This plate closes the front 98 mm of a power supply's near wall and carries its latch. Millimetres: x from the case's front, y inward from the wall's outer face, z from the underside.

The front panel fills x 0 to 1.52; its tabs are riveted inside at x 6.4, z 7.3 and 32.7. The latch, a steel leaf, is riveted inside at x 50.8, z 23 and x 66, z 20. All rivets are 3 mm and must end flush outside. Two barbs of the leaf, 0.76 thick and 10 long from x 8.4, pass out through the wall at z 13.6 and 26.4.

The tray's floor is 0.76 thick. Its own wall, equally thick, starts at x 98 and is screwed to the plate from outside at x 102.4, z 17. A standoff for the circuit board, 5.4 across, stands on the floor at x 37.5, y 7.7; the plate slides in past it from the front. The cover's underside is at z 39.24, with an M3 screw from above at x 6, y 4.7. An earth screw at x 29, y 10 is driven from above afterwards. Yearly need: 100,000.

A flush outside and threads for two screws point to stamped sheet: galvanised steel 0.76 mm thick, like the tray's wall, from a progressive die.

At x 96 to 98 the plate steps inward by its own thickness and runs on behind the tray's wall to x 107. The outer faces stay level, and the lap has room for the screw's collar. A second collar sits in the 8.6 mm ledge that is bent in under the cover. Both give 1.66 mm of M3 thread, where the bare sheet would give 0.76. At the bottom a 4.5 mm flange rests on the tray's floor. The board's standoff begins at 7.7 - 2.7 = 5.0 mm, so a 5 mm flange would touch it and have no play for sliding in; 4.5 mm leaves 0.5 mm.

The ledge is cut away from x 26 to 47, because it would cover part of the earth screw's head. Each barb has a slot 10.9 x 2.1 mm, which leaves 0.45 mm at both ends. The four rivet holes are countersunk to 4.2 mm, so that nothing stands proud in the bay.

CAD program (CadQuery, mm):

```python
"""Side plate."""

from math import radians, tan
import cadquery as cq

HEIGHT = 40
MID = HEIGHT / 2
T, R = 0.76, 0.8  # sheet and inside bend radius
FRONT = 1.6
UNDER = HEIGHT - T  # underside of the cover
LEDGE, SOLE = 8.6, 4.5  # flanges of the near wall, under the cover and on the floor, where it slides past a standoff 0.5 away
JOG = T / tan(radians(30))  # run of a joggle of one thickness
SEAM_X, SEAM_NOTCH, LAP = 98, 3, 9  # where the side plate laps behind the base's wall
EDGE_SLOT = (26, 47)
M3 = 3
COLLAR_H = 0.9  # as high as the sheet gives; 1.7 of thread
RIVET_SINK = (3.1, 4.2)
TOP_SEAT = (6, 4.7, UNDER)
SEAM_SEAT = (102.4, T, 17)
PANEL_RIVETS = [(6.4, MID + dz) for dz in (-12.7, 12.7)]
LATCH_RIVETS = [(50.8, MID + 3), (66, MID)]
BARB_X = 8.4
BARB_L = 10
BARB_SPAN = 12.8
BARB_PLAY = 0.45

jog_x = SEAM_X - JOG - 0.4

# Near wall with its two flanges
wall = (
    cq.Workplane("YZ", origin=(FRONT, 0, 0))
    .polyline([
        (LEDGE, UNDER), (0, UNDER), (0, T), (SOLE, T),
        (SOLE, 2 * T), (T, 2 * T), (T, UNDER - T), (LEDGE, UNDER - T),
    ])
    .close()
    .extrude(jog_x - 0.8 - FRONT)
    .edges("|X").edges(">>Y[1]").fillet(R)
    .edges("|X").edges("<Y").fillet(R + T)
)

# Joggled lap behind the base's wall
miter = T / 2 * tan(radians(15))
near_bends = [(jog_x + miter, 0), (jog_x + JOG + miter, T)]
far_bends = [(jog_x - miter, T), (jog_x + JOG - miter, 2 * T)]
lap_h = UNDER - 2 * SEAM_NOTCH + T / 2


def bend_edge(point):
    return cq.selectors.NearestToPointSelector((*point, SEAM_NOTCH + lap_h / 2))


lap = (
    cq.Workplane("XY", origin=(0, 0, SEAM_NOTCH))
    .polyline([
        (jog_x - 2, 0), *near_bends, (SEAM_X + LAP, T),
        (SEAM_X + LAP, 2 * T), *reversed(far_bends), (jog_x - 2, T),
    ])
    .close()
    .extrude(lap_h)
    .edges("|Z").edges(bend_edge(far_bends[0]) + bend_edge(near_bends[1])).fillet(R)
    .edges("|Z").edges(bend_edge(near_bends[0]) + bend_edge(far_bends[1])).fillet(R + T)
)

slot_z = UNDER - T - R - 0.2
edge_slot = cq.Workplane("XY", origin=(EDGE_SLOT[0], 0, slot_z)).box(
    EDGE_SLOT[1] - EDGE_SLOT[0], LEDGE, HEIGHT - slot_z, centered=False
)

barb_slots = (
    cq.Workplane("XZ")
    .pushPoints([(BARB_X + BARB_L / 2, MID + side * (BARB_SPAN - BARB_PLAY) / 2) for side in (-1, 1)])
    .rect(BARB_L + 2 * BARB_PLAY, T + 3 * BARB_PLAY)
    .extrude(-T)
    .edges("|Y").fillet(0.4)
)

plate = (
    wall.union(lap)
    .cut(edge_slot)
    .cut(barb_slots)
    .copyWorkplane(cq.Workplane("XZ"))
    .pushPoints(PANEL_RIVETS + LATCH_RIVETS)
    .cskHole(*RIVET_SINK, 90, depth=T)
)

# Extruded M3 collars
for plane, seat in (("XY", TOP_SEAT), ("XZ", SEAM_SEAT)):
    collar = cq.Workplane(plane, origin=seat).circle((M3 + T) / 2).extrude(-(T + COLLAR_H))
    bore = cq.Workplane(plane, origin=seat).circle(M3 / 2).extrude(-(T + COLLAR_H))
    plate = plate.union(collar).cut(bore)

result = plate
```
